Each pole of a 400 V switch has a live copper arm that must turn with a common steel shaft, yet stay insulated from it. Design the carrier between them.

Datum is the shaft's axis with the switch closed, x toward the operator, y up.

- The shaft is 8 mm square; spacers leave 19 mm of its length.
- The arm is 6 mm thick. It turns on a 5 x 16 mm pin at (-18, -4), and must stop 2.3° from closed.
- A spring 7.5 mm across seats at (5, 18) and pushes the arm toward -x with up to 62 N.
- A 5 mm drive pin at (0, 30) runs between links 15.2 mm apart.
- When closed, the carrier must reach a plunger at (23, -14.5).

If a contact welds, the arm's pin pulls with about 1.4 kN. Arcs burn nearby. The shaft turns 24°. We need 13,200 a year, all alike.

Heat, arcs and a 1.4 kN pull call for a strong thermoset, so this is compression-moulded SMC. A slide forms the arm's slot and the spring's seat.

The body is 19 mm wide, to fill its place on the shaft. The slot tapers from 6.7 mm at its mouth, for the 6 mm arm, and leaves cheeks about 6 mm thick. Each cheek bears on some 4.35 mm of the pin, so the pull gives 1,400 / (2 × 4.35 × 5) = 32 MPa. About 6 mm of material surrounds the pin's hole. The slot's inner wall stops the arm's tail at 2.3°.

The crank is only 12 mm wide, to run between the links, and has a 5.1 mm hole for the drive pin. A lug on its far side reaches x = 23 for the plunger.

The square bore is 8.06 mm in the middle and widens to both ends, for draft and a film of glue. Its corners are relieved for the sharp bar.

CAD program (FreeCAD, mm):

```python
"""Contact holder. Bonded on the square shaft; it carries an arm, its spring and, over L2, the crank pin. Its cheeks hold a welded pole against 150 N on the handle."""

import math
import FreeCAD as App
import Part
from FreeCAD import Vector

DRAFT = 0.5
SHAFT_SQUARE = 8
CORNER_RELIEF = 0.8
RUNNING_PLAY = 0.2
CRANK_D = 5
ARM_PIN = (5, 16)
CRANK_AT, ARM_PIVOT_AT, SPRING_SEAT_AT = (0, 30), (-18, -4), (5, 18)  # in the contact holder, from the shaft
HOLDER_WIDTH, CRANK_WIDTH, HOLDER_SLOT = 19, 12, 6.4  # its cheeks keep the live arm and its pin 6 mm from the steel of the mechanism
HOLDER_OUTLINE = [(-27.5, -9), (-27.5, 0), (-21, 4.5), (-11, 10.5), (5, 10.5), (10.5, 4), (10.5, -5.5), (5, -11), (-5, -13), (-5, -22), (-17, -22)]  # hub and cheeks
FLAG_REACH = 23  # a lug behind the crank comes up under the cover's roof as the poles shut
CRANK_OUTLINE = [(-13, -10), (-13, 18), (-9.5, 23), (-9.5, 35), (-4, 40), (2, 40), (7.5, 32), (7.5, -1), (FLAG_REACH, -10), (FLAG_REACH, -20), (17, -20), (12, -10)]
HOLDER_ROOF = [(-12.4, -25), (-12.4, -12), (-6.5, -7), (-6.5, 29.2), (1.5, 43.2)]  # its first stretch stops the arm's tail
CONTACT_SPRING = {"wire": 1.2, "outer": 7.5, "active_coils": 4.5, "free_length": 15.3, "ends": "closed"}  # 17.5 N at the tip as it touches, 24 N when home


def outline(points, radius, inset, z):
    """A clockwise polygon whose corners are rounded by one radius, then moved inward, at height z."""
    corners = [Vector(x, y, z) for x, y in points]
    arcs = []
    for before, corner, after in zip(corners[-1:] + corners[:-1], corners, corners[1:] + corners[:1]):
        u, v = (before - corner).normalize(), (after - corner).normalize()
        half = u.getAngle(v) / 2
        bisector = (u + v).normalize()
        centre = corner + bisector * (radius / math.sin(half))
        reach = radius / math.tan(half)
        # outer corners tighten as the outline shrinks, inner ones widen
        scale = (radius - math.copysign(inset, u.cross(v).z)) / radius
        arc = (corner + u * reach, centre - bisector * radius, corner + v * reach)
        arcs.append([centre + (p - centre) * scale for p in arc])
    edges = []
    for arc, following in zip(arcs, arcs[1:] + arcs[:1]):
        edges.append(Part.Arc(*arc).toShape())
        edges.append(Part.LineSegment(arc[2], following[0]).toShape())
    return Part.Wire(edges)


def drafted(points, radius, height, angle, edge):
    """A moulded block that narrows upward from z = 0, with its top edges rounded."""
    inset = height * math.tan(math.radians(angle))
    block = Part.makeLoft([outline(points, radius, 0, 0), outline(points, radius, inset, height)], True, True)
    top = [e for e in block.Edges if abs(e.CenterOfMass.z - height) < 1e-6]
    return block.makeFillet(edge, top)


def square(width, z):
    w = width / 2
    return Part.makePolygon([Vector(x, y, z) for x, y in ((-w, -w), (w, -w), (w, w), (-w, w), (-w, -w))])


def square_bore(length):
    """Takes the contact shaft and a film of glue; it widens toward both ends."""
    taper = length / 2 * math.tan(math.radians(DRAFT))
    middle = SHAFT_SQUARE + 0.06
    mouth = middle + 2 * taper
    core = Part.makeLoft([square(middle, 0), square(mouth, length / 2)], True, True)
    # its corners are round grooves, for a sharp-cornered bar
    at = (mouth - CORNER_RELIEF) / 2
    grooves = [Part.makeCone(CORNER_RELIEF - taper, CORNER_RELIEF, length / 2, Vector(x, y, 0))
               for x in (-at, at) for y in (-at, at)]
    bore = core.multiFuse(grooves)
    return bore.fuse(bore.mirror(Vector(0, 0, 0), Vector(0, 0, 1))).removeSplitter()


def holder_pocket():
    """The slot for the arm, and the seat of its spring."""
    mouth, seat = HOLDER_OUTLINE[0][0] - 1, CONTACT_SPRING["outer"] / 2 + RUNNING_PLAY
    end = HOLDER_ROOF[-1][0] + 1
    wide = (HOLDER_SLOT + 0.3) / 2
    narrow = wide - (end - mouth) * math.tan(math.radians(DRAFT))
    section = [(mouth, -wide), (end, -narrow), (end, narrow), (mouth, wide), (mouth, -wide)]
    slot = Part.Face(Part.makePolygon([Vector(x, -50, z) for x, z in section])).extrude(Vector(0, 100, 0))
    roof = HOLDER_ROOF + [(mouth, HOLDER_ROOF[-1][1] + 1), (mouth, HOLDER_ROOF[0][1] - 1), HOLDER_ROOF[0]]
    roof = Part.Face(Part.makePolygon([Vector(x, y, -HOLDER_WIDTH) for x, y in roof]))
    slot = slot.common(roof.extrude(Vector(0, 0, 2 * HOLDER_WIDTH)))
    spring = Part.makeCone(seat + 0.25, seat, SPRING_SEAT_AT[0] - mouth, Vector(mouth, SPRING_SEAT_AT[1], 0), Vector(1, 0, 0))
    return slot.fuse(spring)


holder = drafted(HOLDER_OUTLINE, 3, HOLDER_WIDTH / 2, 1, 0.5)
holder = holder.fuse(drafted(CRANK_OUTLINE, 3, CRANK_WIDTH / 2, 1, 0.5)).removeSplitter()
for at, d, width in ((ARM_PIVOT_AT, ARM_PIN[0] + RUNNING_PLAY, HOLDER_WIDTH), (CRANK_AT, CRANK_D + 0.1, CRANK_WIDTH)):
    flare = width / 2 * math.tan(math.radians(DRAFT))
    holder = holder.cut(Part.makeCone(d / 2, d / 2 + flare, width / 2, Vector(at[0], at[1], 0)))
holder = holder.fuse(holder.mirror(Vector(0, 0, 0), Vector(0, 0, 1))).removeSplitter()
holder = holder.cut(holder_pocket())
holder = holder.cut(square_bore(HOLDER_WIDTH))

result = holder.removeSplitter()
Part.show(result)
```
